Design the wall that parts the front wheels and steering from the battery space of a small electric cart. It stands against the front of a welded steel frame; heights are from the ground, widths from the cart's middle.

- Behind it below: an open-fronted battery tub, 242 mm to each side, from 171 to 275 mm high. The wall closes its front and helps carry it; allow 600 N along that edge.
- Behind it above: two side rails of 40 x 40 x 3 mm tube, centred 255 mm out and 295 mm up, whose open front ends lie against the wall. A cross member joins them at the same height, from 275 to 315 mm up. Posts stand on the rails, under another cross member whose underside is at 626 mm.
- Two 40 mm square rails pass through to the frame, centred 168 mm out and 295 mm up.
- The side panels' inner faces are at 348 mm; their lower edges are 314 mm up.
- Seven cables of 3 to 6 mm go through near the middle, about 520 mm up.

Tyres throw mud and stones at it. Fifty a year.

This is a flat shield that also closes a tub, so one laser-cut sheet of 2 mm S235 does both, with no bends. Steel lets it be welded to the tub, the posts and the lower cross member.

The outline follows what it closes. It is 484 mm wide from 171 to 275 mm up, to match the tub. There it steps straight out to 550 mm, flush with the side rails' outer faces, and then widens to 694 mm at 315 mm, just above the side panels' lower edges, and runs up to the upper cross member at 626 mm. That leaves 1 mm to each side panel, so the panels still come off. The step shuts the side rails' open ends: an edge that sloped straight from the tub's corner would miss the lower outer corner of each, and a triangle of 22 x 8 mm would let mud into the rail.

The rails pass through 41 mm square openings with 0.5 mm clearance all round, small enough to weld shut. A 40 mm hole at 520 mm takes a rubber grommet and the whole cable bundle. The tub's 600 N, spread over 484 x 2 mm of edge, is under 1 MPa.

CAD program (build123d, mm):

```python
"""Bulkhead, drawn lying flat: x runs from the cart's middle, y is the height from the ground, and z = 0 lies against the frame."""

from build123d import *

CUT = Mode.SUBTRACT


def plane(axis, level):
    """A sketch plane square to an axis: (y, z) for x, (x, z) for y, (x, y) for z. An extrusion from it runs to +x, -y or +z."""
    return {"x": Plane.YZ.offset(level), "y": Plane.XZ.offset(-level), "z": Plane.XY.offset(level)}[axis]


def spot(axis, level, a=0, b=0):
    return Vector({"x": (level, a, b), "y": (a, level, b), "z": (a, b, level)}[axis])


def both(size, middle=0):
    return middle - size, middle + size


def outline(*points, mode=Mode.ADD):
    """A polygon in the open sketch, whichever way round its corners are listed."""
    points = [tuple(p)[:2] for p in points]
    area = sum(a[0] * b[1] - a[1] * b[0] for a, b in zip(points, points[1:] + points[:1]))
    return Polygon(*(points if area > 0 else points[::-1]), align=None, mode=mode)


def rounds(axis, start, end, d, spots=((0, 0),), mode=Mode.ADD):
    """Round bosses along an axis."""
    with BuildSketch(plane(axis, start)) as sketch:
        with Locations(*spots):
            Circle(d / 2)
    extrude(sketch.sketch, abs(end - start), dir=spot(axis, end - start).normalized(), mode=mode)


def holes(axis, mouth, end, d, spots=((0, 0),)):
    """Drilled holes; a tapped hole has its thread's major diameter."""
    rounds(axis, mouth, end, d, spots, CUT)


def block(axis, start, end, first, second, radius=0, mode=Mode.ADD):
    """A pad or pocket along an axis between two pairs of limits, with rounded corners."""
    with BuildSketch(plane(axis, start)) as sketch:
        with Locations((sum(first) / 2, sum(second) / 2)):
            sides = abs(first[1] - first[0]), abs(second[1] - second[0])
            RectangleRounded(*sides, radius) if radius else Rectangle(*sides)
    extrude(sketch.sketch, abs(end - start), dir=spot(axis, end - start).normalized(), mode=mode)


TUBE = 40
LOWER_Z = 295
DECK_Z = 668
SKIN_T = 2
UPPER_Z, FRAME_TOP = DECK_Z - SKIN_T - TUBE / 2, LOWER_Z + TUBE / 2
BODY_X = 350
HULL_X = 190
HULL_Z = 171
SIDE_RAIL_X = 255
FRONT_RAIL_X = HULL_X - SKIN_T - TUBE / 2
BULKHEAD_WAY = (0, 520)


def across(*corners):
    """A facet that is symmetric about the cart's middle."""
    return [*corners, *[(-x, y, z) for x, y, z in corners[::-1]]]


with BuildPart() as bulkhead:
    with BuildSketch():
        # the step at the side rails' underside shuts their open ends
        outline(*across((242, HULL_Z, 0), (242, LOWER_Z - TUBE / 2, 0), (SIDE_RAIL_X + TUBE / 2, LOWER_Z - TUBE / 2, 0), (BODY_X - 3, FRAME_TOP, 0), (BODY_X - 3, UPPER_Z - TUBE / 2, 0)))
    extrude(amount=SKIN_T)
    for x in both(FRONT_RAIL_X):
        block("z", 0, SKIN_T, both(TUBE / 2 + 0.5, x), both(TUBE / 2 + 0.5, LOWER_Z), 2, CUT)
    holes("z", 0, SKIN_T, 40, [BULKHEAD_WAY])

result = bulkhead.part
```
